- 3,000 a year, for the middle of a hollow robot joint.
- The part shields an 11 mm harness and a loosely coiled 1.2 mm lead from the motor shaft. It also turns an encoder ring at the rear with the joint's output, ±170°.
- All stations are measured back from its front end.
- Front: a steel disc with a 19 H6 bore, 15.25 deep, ending at a shoulder with a 17 mm opening.
- Around it from 13 to 105.5: a shaft with a 23 mm bore, turning at 2,525 rpm. The part is slid in through this bore from the front.
- Just in front of that shaft, from 8 to 12, and turning with it: a rubber seal for a 22 mm shaft, its lip facing forward. It is already in place when the part is slid in.
- Encoder ring: bore 20, front face at 110.1, M2.5 set screw at 113.6.
- Ball bearing: bore 20, from 116.5 to 120.5; the part must slide in it.
- Load: wire drag and bearing friction only.

Hardly any torque acts, so room and straightness decide the tube. The inside is 17 mm throughout, flush with the disc's opening, so wires meet no step. Outside, 19.04 gives a press fit of 0.04 in the disc and leaves 2 mm to the spinning shaft, or 1.4 at the shaft's rear end, where the collar's cone begins.

The encoder ring needs a definite stop. A 21.5 mm collar gives it one at 110.1 and still passes through the 23 mm shaft bore, with 0.75 to spare on each side. The seal in front of the shaft is tighter: relaxed, its lip is roughly 21 wide, and the collar's square rear corner can catch it. So a greased fitting sleeve with a coned end, no smaller outside than the collar, goes over the tail and up against the collar before the tube is slid in, and comes off at the rear. A cone leads up to the collar. Behind it the tail is 19.98, so the ring slips on and the tube can slide in its bearing. A shallow flat takes the set screw, which then raises no burr on the seat.

I turn it from drawn 7075-T6 tube, supported by the tailstock because the wall is only 1 mm. It weighs about 22 g. Black anodising protects the bore where the lead rubs; both seats are masked to keep their size.

The model, in FreeCAD:

```python
"""Cable tube. Keeps the arm's wires off the motor shaft and brings the output angle to the rear encoder, whose ring has a shoulder and a flat.

Its front end lies on z = 0 and it runs toward -z. A name that ends in _AT is a station from the joint's output face, which lies 9 in front of that end.
"""

import math
import FreeCAD as App
import Part
from FreeCAD import Vector

SNUG = 0.02  # play of a hub or bearing ring that slides or is bonded: g5 shaft, G6 bore
TUBE_TIGHT = 0.04
EDGE = 0.3  # edge break
LEAD_IN = 0.5
SENSOR_T = 14
BORE = 17
RING_AT = -SENSOR_T
RING_W = 19.5
PLATE_AT = RING_AT - RING_W
PLATE_T = 9
HOUSING_AT, HOUSING_L = PLATE_AT - PLATE_T, 47.5
SET_FLAT_DEEP = 0.2
SET_FLAT_W = 4
TUBE_D, TUBE_AT, TUBE_COLLAR_D, TUBE_COLLAR_L, TUBE_TAIL_D, TUBE_END_AT = 19, -9, 21.5, 3, 20, -130.5
SHIELD_AT = HOUSING_AT - HOUSING_L
SHIELD_T = 6
COVER_PILOT_H = 1
BRAKE_AT = SHIELD_AT - SHIELD_T - COVER_PILOT_H
BRAKE_L = 13
BRAKE_BACK_AT = BRAKE_AT - BRAKE_L
READER_T = 1.6
READER_CHIP = 1
READER_SPACER = 6
READER_AT = BRAKE_BACK_AT - READER_SPACER  # the encoder's reader board, which stands in front of the ring
CODE_T = 1.5
CODE_GAP = 0.5
CODE_HUB_L = 4
OUTPUT_CODE_AT = READER_AT - READER_T - READER_CHIP - CODE_GAP
OUTPUT_SET_AT = OUTPUT_CODE_AT - CODE_T - CODE_HUB_L / 2


def around(radius, angles):
    """Places on a circle, each with its x along the radius."""
    turns = [App.Rotation(Vector(0, 0, 1), a) for a in angles]
    return [App.Placement(turn.multVec(Vector(radius, 0, 0)), turn) for turn in turns]


def broken(corners):
    """The points (r, z) of a section whose corners (r, z, chamfer) are chamfered."""
    points = []
    for before, (r, z, *cut), after in zip(corners[-1:] + corners, corners, corners[1:] + corners):
        if not cut:
            points.append((r, z))
            continue
        for other in (before, after):
            share = cut[0] / math.dist((r, z), other[:2])
            points.append((r + (other[0] - r) * share, z + (other[1] - z) * share))
    return points


def section(corners):
    """Half section of a round piece."""
    points = [Vector(r, 0, z) for r, z in broken(corners)]
    return Part.Face(Part.makePolygon(points + points[:1]))


def set_flat(d, z, angles):
    """Flats for set screws on a diameter d."""
    box = Part.makeBox(1, d, SET_FLAT_W, Vector(0, -d / 2, z - SET_FLAT_W / 2))
    return [box.transformed(place.toMatrix()) for place in around(d / 2 - SET_FLAT_DEEP, angles)]


TUBE_L, TUBE_SHOULDER_Z = TUBE_AT - TUBE_END_AT, OUTPUT_CODE_AT - TUBE_AT
TUBE_SECTION = [
    (BORE / 2, 0, EDGE), ((TUBE_D + TUBE_TIGHT) / 2, 0, EDGE), ((TUBE_D + TUBE_TIGHT) / 2, TUBE_SHOULDER_Z + 2 * TUBE_COLLAR_L), (TUBE_COLLAR_D / 2, TUBE_SHOULDER_Z + TUBE_COLLAR_L),
    (TUBE_COLLAR_D / 2, TUBE_SHOULDER_Z), ((TUBE_TAIL_D - SNUG) / 2, TUBE_SHOULDER_Z), ((TUBE_TAIL_D - SNUG) / 2, -TUBE_L, LEAD_IN), (BORE / 2, -TUBE_L, LEAD_IN)]

tube = section(TUBE_SECTION).revolve(Vector(0, 0, 0), Vector(0, 0, 1), 360)
tube = tube.cut(set_flat(TUBE_TAIL_D, OUTPUT_SET_AT - TUBE_AT, [0]))

result = tube
Part.show(result)
```
